- Sets the browning on a toaster; turned by finger and thumb through 300 degrees.
- Datum: the shaft's axis, and the floor of a round recess in the end cap. The recess is 46 mm wide and 1.2 mm deep.
- Shaft: 6 mm, with a flat that leaves 4.5 mm. It ends 6.8 mm above the floor; the flat is 7 mm long.
- Around the shaft is a 17 mm well. A nut in it reaches to 0.7 mm below the floor.
- Six setting marks lie in the recess between radii 18 and 21 mm.
- The lever knob comes down to 27 mm above the axis.
- The potentiometer behind is at mains potential, so nothing that conducts may lead to the hand.
- Kitchen grease and steam; 100,000 a year.

The hand has to be kept from live parts, so the dial is all plastic outside: black PP, injection moulded, parted and gated at the skirt's edge, where the recess hides the mark.

The grip is 32 mm across and 14 mm high. A rib on its rim reaches to radius 17.3, just inside the setting marks, and points at them. A shallow line crosses the rib's half of the face, with its middle 8 mm from the axis. It can't lie in the opposite half: the six marks stand 60 degrees apart all round, so when the rib points at one, the line would point at another, three settings away. The skirt is a 2 mm shell and clears the recess floor by 1 mm, so it doesn't rub.

The shaft is short, so the 9 mm hub reaches 0.2 mm below the recess floor to use the whole 7 mm flat, and still clears the nut by 0.5 mm. The bore is 6.02 mm with a matching flat, which takes the torque. PP relaxes under a press fit, so I slit the hub, and a bought split spring ring squeezes it on to the shaft.

CAD program (CadQuery, mm):

```python
"""Dial. The origin is on the shaft's axis at the skirt's edge, 1 mm above the recess floor; z points out toward the hand."""

import math

import cadquery as cq

LENGTH = 360
SKIN = 0.5
SEAM_X = LENGTH / 2 + 2 * SKIN
CAP_H = 12
PLASTIC = 2
DRAFT = 1
DIAL_D = 32
DIAL_H = 14
RECESS = 1.2
POT_L = 25
POT_FLAT = 7
BOARD_T = 1.6
TIMER_X = 172
DIAL_X = SEAM_X + CAP_H - RECESS + 1
HUB_Z = TIMER_X + BOARD_T + POT_L - POT_FLAT - DIAL_X


def cone(radius, top_radius, height, origin=(0, 0, 0)):
    return cq.Workplane(obj=cq.Solid.makeCone(radius, top_radius, height, cq.Vector(*origin)))


def rounded(y, radius, height):
    return cone(radius, radius - height / 60, height, (0, y, 0)).faces(">Z").edges().fillet(1)


# the grip, and its pointer rib
dial = rounded(0, DIAL_D / 2, DIAL_H).union(rounded(DIAL_D / 2 - 0.7, 2, DIAL_H - 0.3))
dial = dial.cut(cone(DIAL_D / 2 - PLASTIC, DIAL_D / 2 - PLASTIC - 0.2, DIAL_H - PLASTIC))
dial = dial.union(cone(4.5, 4.7, DIAL_H - PLASTIC - HUB_Z, (0, 0, HUB_Z)))

# for the 6 mm D shaft; a spring ring squeezes the slit hub onto it
flat_x = math.sqrt(3.01**2 - 1.51**2)
shaft = (
    cq.Workplane("XY", origin=(0, 0, HUB_Z))
    .moveTo(-flat_x, 1.51)
    .threePointArc((0, -3.01), (flat_x, 1.51))
    .close()
    .extrude(POT_FLAT, taper=0.52)
)
slit = cq.Workplane("XY", origin=(0, 0, HUB_Z)).rect(12, 1).extrude(POT_FLAT - 0.5, taper=DRAFT)
dial = dial.cut(shaft).cut(slit)
dial = dial.cut(cone(2.1, 2, DIAL_H - PLASTIC - HUB_Z - POT_FLAT, (0, -0.7, HUB_Z + POT_FLAT)))

# index line, on the pointer rib's side so that both show the same setting
dial = dial.cut(cq.Workplane("XY", origin=(0, DIAL_D / 4, DIAL_H)).box(1, DIAL_D / 2 - 3.5, 0.8))

result = dial
```
